All positive leads of a cargo drone's 66.6 V supply meet on this conductor in the hub: four battery leads bring 109 A each in hover, or 145 A each if one pack drops out, and eight arms take 54 A each. It rests on four insulating M4 posts at a radius of 57 mm from the hub's centre, at 11.25 degrees and every 90 after; the arms lie at 22.5 degrees and every 45 after, the batteries at 45, 135, 225 and 315, and small feeds at 0, 180 and 270, all with M6 terminals up to 14 mm wide. Circuit-board posts stand within 40 mm of the centre and the negative conductor begins at 81 mm; the hub can be damp, and 100 are needed a year.

The leads come from all round, so a closed ring gives each one a short way. It also lets current flow both ways past a dead pack. Each battery terminal lies between two arm terminals, so in normal hover hardly more than 54 A runs along any stretch.

The ring is copper, 22 mm wide and 6 mm thick, from 46 to 68 mm radius. That leaves 13 mm to the negative conductor. At an M6 hole the section is (22 - 6) x 6 = 96 mm². Even the full 145 A of one pack makes only 1.5 A/mm² there.

The 6 mm thickness also gives the M6 threads one diameter of depth, so the 15 terminals screw straight into the ring without nuts underneath. Four clear holes of 4.5 mm take the posts' screws. The ring is cut from flat sheet, tapped and then tinned, which keeps the contact faces from tarnishing in damp air.

The model, in build123d:

```python
"""Plus bus ring."""

from math import cos, radians, sin
from build123d import *

ARM_COUNT = 8
ARM_PITCH = 360 / ARM_COUNT
ARM_ANGLES = [ARM_PITCH * (k + 0.5) for k in range(ARM_COUNT)]
CLEAR = {3: 3.4, 4: 4.5, 5: 5.5, 6: 6.6, 8: 9}
PLUS_R = 57
MINUS_R = 92
BUS_W = 22
BUS_T = 6
BUS_TURN = {PLUS_R: 0, MINUS_R: 8}
PACK_ANGLES = (45, 135, 225, 315)
PAYLOAD_ANGLE = 0
FEED_ANGLES = (180, 270)


def polar(r, angle):
    return r * cos(radians(angle)), r * sin(radians(angle))


LUG_ANGLES = [*ARM_ANGLES, *PACK_ANGLES, PAYLOAD_ANGLE, *FEED_ANGLES]
BUS_POSTS = {r: [polar(r, turn + ARM_PITCH / 4 + 90 * k) for k in range(4)] for r, turn in BUS_TURN.items()}
BUS_STUDS = {r: [polar(r, turn + a) for a in LUG_ANGLES] for r, turn in BUS_TURN.items()}


def hole_pattern(table):
    for d, points in table.items():
        with Locations(*points):
            Circle(d / 2, mode=Mode.SUBTRACT)


r = PLUS_R

with BuildPart() as ring:
    with BuildSketch():
        Circle(r + BUS_W / 2)
        Circle(r - BUS_W / 2, mode=Mode.SUBTRACT)
        hole_pattern({6: BUS_STUDS[r], CLEAR[4]: BUS_POSTS[r]})
    extrude(amount=BUS_T)

result = ring.part
```
